Pupils fly this small quadcopter indoors, and each of its four propellers needs a guard ring. Datum: motor axis, z up from the arm's top face, mm.

The guard is clamped between arm and motor by the motor's four M2 screws on a 9 mm circle. The motor's base is 13.6 across and its bell 14.5, starting 2.9 above the base's underside. A 2.9 mm clip and the shaft's end stick out 1.2 below the base. The propeller, 63.5 across, sits 12.5 above the base's underside, and its tips sweep from 0.5 to 2.7 above that seat. Three motor leads leave toward the body, low over the arm.

Other rings and the body leave a radius of 38.5. A hand pushing the ring with 20 N, from any side, must not bring it to the blades. Guards get knocked daily and are sold as spares, in black: 12,000 a year before spares.

A ring that gets knocked daily should flex and come back, so I mould it in polycarbonate; 12,000 a year pays for the mould. The hub is a 15 mm disc, 3 mm thick, with a 4.6 mm hole that clears clip and shaft. This puts the propeller's seat at 15.5 mm and the tips at 16 to 18.2 mm.

The ring covers that band, from 12 to 19.5 mm. Its bore stands about 2.6 mm off the tips at the closest. The 1.7 mm wall leans for draft, then flares into a stiff lip at a radius of 37.3 mm. Three spokes leave a wide gap for the leads. Each is two rails that open into a fork, so the ring is held over a longer arc, and a skirt down to 8.3 mm ties the fork in. The spokes' backs slope down to the hub to clear the bell.

I estimate that 20 N leaves 1 mm to the blades and puts 45 MPa in the spoke roots. Both need a test.

CAD program (CadQuery, mm):

```python
"""Guard."""

import math
import cadquery as cq

M2_CLEAR = 2.2
MOTOR_PCD = 9
PAD_HOLE = 4.6
HUB_R = 7.5
HUB_T = 3
RING_R, RING_WALL, RING_LIP_R = 33.9, 1.7, 37.3  # bore and wall at the skirt's foot
SKIRT_Z, RING_Z, RING_TOP = 8.3, 12, 19.5
FLARE_Z, LIP_W, LIP_T = 14.8, 1.8, 2  # the wall swells into a stiff lip
RING_LEAN = 0.35  # draft of the ring's bore up to the flare
SPOKES, SKIRT_W, SKIRT_RAMP, SKIRT_BLEND = 3, 21, 2.2, 1.5
SPOKE_T, SPOKE_DRAFT = 4.2, 0.6  # depth at the ring
SPOKE_ROOT = [(10.2, 6.3, 3), (7.7, HUB_T, 2), (6.5, HUB_T, 0)]  # radius, height, blend: the spokes' backs run down into the hub round the motor
SPOKE_SIDE = [(4.5, 4.1, 0), (8.4, 4.1, 4), (12.5, 3.25, 12), (23.7, 3.25, 1.2), (24.6, 7, 2.6), (31.3, 9.3, 2.5), (32.9, 10.3, 0), (35.2, 0, 0)]
SPOKE_SLOT = (9, 24.2, 3.2)  # from, to, width
FORK_WINDOW = [(25.6, 0, 20), (26, 5.7, 1.8), (33.3, 8.2, 2), (36, 0, 0)]


def outline(corners, plane="XY", origin=(0, 0, 0)):
    """The wire through a closed run of corners (x, y, radius)."""
    spots, runs = [cq.Vector(x, y) for x, y, _ in corners], []
    for k, (spot, corner) in enumerate(zip(spots, corners)):
        back, on = (spots[k - 1] - spot).normalized(), (spots[(k + 1) % len(spots)] - spot).normalized()
        half, r = back.getAngle(on) / 2, corner[2]
        if r:
            reach = r / math.tan(half)
            runs.append((spot + back * reach, spot + (back + on).normalized() * (r / math.sin(half) - r), spot + on * reach))
        else:
            runs.append((spot,))
    wire = cq.Workplane(plane, origin=origin).moveTo(runs[0][0].x, runs[0][0].y)
    for k, run in enumerate(runs):
        if k:
            wire = wire.lineTo(run[0].x, run[0].y)
        if len(run) == 3:
            wire = wire.threePointArc(run[1], run[2])
    return wire.close()


def flipped(corners, sx=-1, sy=1):
    return [(sx * x, sy * y, r) for x, y, r in corners]


def both_sides(half):
    """A right half closed by its mirror image."""
    return half + flipped(half[::-1])


def about_x(half):
    return half + flipped([c for c in half[::-1] if c[1]], 1, -1)


def grown(corners, d):
    """A clockwise run of corners moved outwards by d, blends included."""
    spots, moved = [cq.Vector(x, y) for x, y, _ in corners], []
    for k, (x, y, r) in enumerate(corners):
        come, go = (spots[k] - spots[k - 1]).normalized(), (spots[(k + 1) % len(spots)] - spots[k]).normalized()
        n1, n2 = cq.Vector(-come.y, come.x), cq.Vector(-go.y, go.x)
        step = (n1 + n2) * (d / (1 + n1.dot(n2)))
        if r:
            r = r + d if come.cross(go).z < 0 else r - d
        moved.append((x + step.x, y + step.y, r))
    return moved


def drafted(corners, low, high):
    """A prism up to the flare, its outline grown by low at the bottom and by high at the top."""
    wires = [outline(grown(corners, d), origin=(0, 0, z)).val() for d, z in ((low, 0), (high, FLARE_Z))]
    return cq.Workplane(obj=cq.Solid.makeLoft(wires, True))


def all_round(piece):
    """The piece repeated at every spoke."""
    pieces = piece
    for k in range(1, SPOKES):
        pieces = pieces.union(piece.rotate((0, 0, 0), (0, 0, 1), 360 / SPOKES * k))
    return pieces


def ring_wall(r, knee_z, top):
    """One face of the guard's ring in section, from the skirt up: a drafted line, then the flare."""
    knee = (r + RING_LEAN * (knee_z - SKIRT_Z) / (FLARE_Z - SKIRT_Z), knee_z)
    return (
        cq.Workplane("XZ")
        .moveTo(0, SKIRT_Z)
        .lineTo(r, SKIRT_Z)
        .lineTo(*knee)
        .tangentArcPoint(top, relative=False)
    )


spoke_end, foot = RING_R + RING_WALL / 2, SKIRT_W / 2

# the skirt stays only at the forks, and ramps up to the ring
skirt = outline(
    both_sides([(foot, 0, 0), (foot, SKIRT_Z, 0), (foot + SKIRT_RAMP, RING_Z, SKIRT_BLEND),
                (foot + 2 * SKIRT_RAMP, RING_Z, 0), (foot + 2 * SKIRT_RAMP, RING_TOP, 0)]),
    "YZ", (2 * HUB_R, 0, 0),
).extrude(RING_LIP_R)
gaps = cq.Workplane("XY").circle(RING_LIP_R).extrude(RING_Z).cut(all_round(skirt))

# Spokes, cut from a shallow cone
lean = math.tan(math.radians(SPOKE_DRAFT))
low, high = lean * SKIRT_Z, lean * (SKIRT_Z - FLARE_Z)
slot_length, slot_width = SPOKE_SLOT[1] - SPOKE_SLOT[0], SPOKE_SLOT[2]
slot = (
    cq.Workplane("XY", origin=((SPOKE_SLOT[0] + SPOKE_SLOT[1]) / 2, 0, 0))
    .slot2D(slot_length - 2 * low, slot_width - 2 * low)
    .workplane(offset=FLARE_Z)
    .slot2D(slot_length - 2 * high, slot_width - 2 * high)
    .loft(ruled=True)
)
spoke = (
    drafted(about_x(SPOKE_SIDE), low, high)
    .cut(drafted(about_x(FORK_WINDOW), -low, -high))
    .cut(slot)
)
cone = outline(
    [(SPOKE_ROOT[-1][0], 0, 0), (HUB_R, 0, 0), (RING_R, SKIRT_Z, 0), (spoke_end, SKIRT_Z, 0),
     (spoke_end, SKIRT_Z + SPOKE_T, 0), *SPOKE_ROOT],
    "XZ",
).revolve(360, (0, 0, 0), (0, 1, 0))
spokes = all_round(spoke).intersect(cone)

# Flared ring
bore = (
    ring_wall(RING_R, FLARE_Z, (RING_LIP_R - LIP_W, RING_TOP))
    .lineTo(0, RING_TOP)
    .close()
    .revolve(360, (0, 0, 0), (0, 1, 0))
)
ring = (
    ring_wall(RING_R + RING_WALL, RING_Z + 0.5, (RING_LIP_R, RING_TOP - LIP_T))
    .lineTo(RING_LIP_R, RING_TOP)
    .lineTo(0, RING_TOP)
    .close()
    .revolve(360, (0, 0, 0), (0, 1, 0))
    .cut(bore)
    .cut(gaps)
)

# Spokes and hub
hub = (
    cq.Workplane("XY")
    .circle(HUB_R)
    .circle(PAD_HOLE / 2)
    .polarArray(MOTOR_PCD / 2, 0, 360, 4)
    .circle(M2_CLEAR / 2)
    .extrude(HUB_T)
)
guard = ring.union(spokes).union(hub)

result = guard
```
